- Joins one drone arm to the frame.
- Heights are from the floor plate's top, radii from the body's centre.
- Holds a carbon tube, 40 mm outside and 38 inside. Its axis passes height 31 at the centre and rises 5 degrees outward; the tube starts 127 mm along that axis. Leads use the whole bore.
- A 3 mm blind rivet goes through sleeve and tube from above, 150 mm along that axis, and keeps the tube from turning.
- Floor screws, M4: two at radius 133, 15 mm either side of the arm, with a 1 mm sheet under the block; one at radius 159 on the arm's line, directly on the plate.
- Top screws, M4: two at radius 127, 15 mm either side, face at height 69.
- Worst load: 66 N upward, 808 mm along the arm. Four of the six also take landing gear on their floor screws.
- 600 a year, inside a closed body outdoors.

Three level faces, 5 degrees off the axis of a close bore, call for milling from solid; 6061-T6 machines and anodises well.

A 36 mm sleeve holds the tube with a 0.2 mm glue line. The arm brings about 44 N m, so the bond sees 44,000 / (π × 20² × 35) = 1 MPa, and a 1.3 mm sleeve wall is enough. A 1 mm lip stops the tube without narrowing its bore.

An 8 mm flange, square to the tube, forms head and foot. It leans with the arm, which is why the screws at radius 133 below and 127 above both fall in its middle. The head and foot are 38 mm wide, leaving metal outside the screws.

An 8 mm fin under the sleeve reaches the outer floor screw. An arch cut into it takes the 1 mm step between the sheet and the bare plate, so no cutter has to finish a corner there.

The model, in build123d:

```python
"""Root block. Takes the tube's moment into floor plate, side walls (the 1 mm sheets) and the tray on top.

The origin is on the tube's axis, 126 from the body's centre; z runs outward along the arm, x points down.
The constants' heights have the floor plate's top at 332.
"""

from build123d import *

DIHEDRAL = 5
ARM_Z = 363  # where the arms' axes meet the body's
GLUE = 0.2  # glue line
RIVET_HOLE = 3.1
FLOOR_Z = 330
WALL = 1
FLOOR_IN = FLOOR_Z + WALL
FLOOR_T = 0.8
BELLY_Z = FLOOR_IN + GLUE
FLOOR_TOP = BELLY_Z + FLOOR_T
FRAME_H = 70
SIDE_T = 1
TRAY_Z = FLOOR_TOP + FRAME_H
BLOCK_FROM, BLOCK_TO, SLEEVE_D, SLEEVE_LIP, BLOCK_RIVET_AT = 126, 162, 43, 1, 150  # along the arm
BLOCK_T, BLOCK_W, BLOCK_NECK, BLOCK_FOOT_H, BLOCK_CORNER = 8, 38, 14, 11, 5.5
ARCH_R, ARCH_W, ARCH_H, ARCH_CORNER = 146, 16, 18, 4
FOOT_R, HEAD_R, TOE_R, BLOCK_SCREW_Y = 133, 127, 159, 15  # M4: two in the foot, two in the head, one in the toe
BLOCK_TAP, BLOCK_DRILL = 9.3, 10.4
TUBE_D = 40
TUBE_ID = 38
UP = (Align.CENTER, Align.CENTER, Align.MIN)
FLIP = Rot(180, 0, 0)
ALONG_X = Rot(0, 90, 0)
AGAINST_X = Rot(0, -90, 0)


def arm_place(angle):
    """x runs along the arm from the body's axis."""
    return Pos(0, 0, ARM_Z) * Rot(0, 0, angle) * Rot(0, -DIHEDRAL, 0)


FOOT_SCREWS, HEAD_SCREWS = ([(r, side * BLOCK_SCREW_Y) for side in (1, -1)] for r in (FOOT_R, HEAD_R))


def turned(*outline):
    """The solid of revolution about z of a closed outline of (radius, z); a third number rounds that corner."""
    with BuildPart() as part:
        with BuildSketch(Plane.XZ) as section:
            Polygon(*[corner[:2] for corner in outline], align=None)
            for r, z, radius in (corner for corner in outline if len(corner) > 2):
                fillet(section.vertices().sort_by_distance((r, z))[0], radius)
        revolve(axis=Axis.Z)
    return part.part


BLOCK_LEVEL = (arm_place(0) * Pos(BLOCK_FROM, 0, 0) * ALONG_X).inverse()  # the body's axes as a root block has them
BLOCK_SOLE, BLOCK_HEAD = FLOOR_TOP + SIDE_T, TRAY_Z - SIDE_T  # a side wall's flanges lie under the foot and on the head
BLOCK_BLIND = [BLOCK_LEVEL * Pos(TOE_R, 0, FLOOR_TOP), *[BLOCK_LEVEL * Pos(x, y, BLOCK_HEAD) * FLIP for x, y in HEAD_SCREWS]]
BLOCK_THROUGH = [BLOCK_LEVEL * Pos(x, y, BLOCK_SOLE) for x, y in FOOT_SCREWS]


def block_section(flange):
    """The sleeve with its fin, or with the flange that is head and foot; both are left long for facing."""
    foot, head = BLOCK_THROUGH[0].position.X, BLOCK_BLIND[1].position.X
    with BuildSketch() as section:
        Circle(SLEEVE_D / 2)
        Rectangle(foot + 5, BLOCK_NECK if flange else BLOCK_T, align=(Align.MIN, Align.CENTER))
        if flange:
            Rectangle(1 - head, BLOCK_W, align=(Align.MAX, Align.CENTER))
            with Locations((foot - BLOCK_FOOT_H, 0)):
                Rectangle(BLOCK_FOOT_H + 5, BLOCK_W, align=(Align.MIN, Align.CENTER))
        fillet(section.vertices().filter_by(lambda v: head < v.X < foot and abs(v.Y) < BLOCK_NECK), BLOCK_CORNER - 2 * flange)
        if flange:
            fillet(section.vertices().filter_by(lambda v: head < v.X < 0), BLOCK_CORNER)
    return section.sketch


length, seat = BLOCK_TO - BLOCK_FROM, TUBE_D / 2 + GLUE
with BuildPart() as arch:
    with BuildSketch(Plane.XZ):
        with Locations((ARCH_R, FLOOR_TOP)):
            RectangleRounded(ARCH_W, 2 * ARCH_H, ARCH_CORNER)
        Polygon((0, 0), (2 * TOE_R, 0), (2 * TOE_R, FLOOR_TOP), (ARCH_R, FLOOR_TOP), (ARCH_R, BLOCK_SOLE), (0, BLOCK_SOLE), align=None)
        with Locations((HEAD_R, BLOCK_HEAD)):
            Rectangle(BLOCK_W, BLOCK_T, align=(Align.CENTER, Align.MIN))
    extrude(amount=SLEEVE_D, both=True)
with BuildPart() as root:
    extrude(block_section(False), amount=length)
    extrude(block_section(True), amount=BLOCK_T)
    add(turned((0, 0), (TUBE_ID / 2 + 0.3, 0), (TUBE_ID / 2, 0.3), (TUBE_ID / 2, SLEEVE_LIP), (seat, SLEEVE_LIP), (seat, length - 0.4), (seat + 0.4, length), (0, length)), mode=Mode.SUBTRACT)
    with Locations(BLOCK_LEVEL):
        add(arch.part, mode=Mode.SUBTRACT)
    with Locations(*BLOCK_BLIND):
        Cylinder(4 / 2, BLOCK_TAP, align=UP, mode=Mode.SUBTRACT)
        Cylinder(3.3 / 2, BLOCK_DRILL, align=UP, mode=Mode.SUBTRACT)
    with Locations(*BLOCK_THROUGH):
        Cylinder(4 / 2, BLOCK_FOOT_H + 1, align=UP, mode=Mode.SUBTRACT)
    with Locations(Pos(0, 0, BLOCK_RIVET_AT - BLOCK_FROM) * AGAINST_X):
        Cylinder(RIVET_HOLE / 2, SLEEVE_D, align=UP, mode=Mode.SUBTRACT)

result = root.part
```
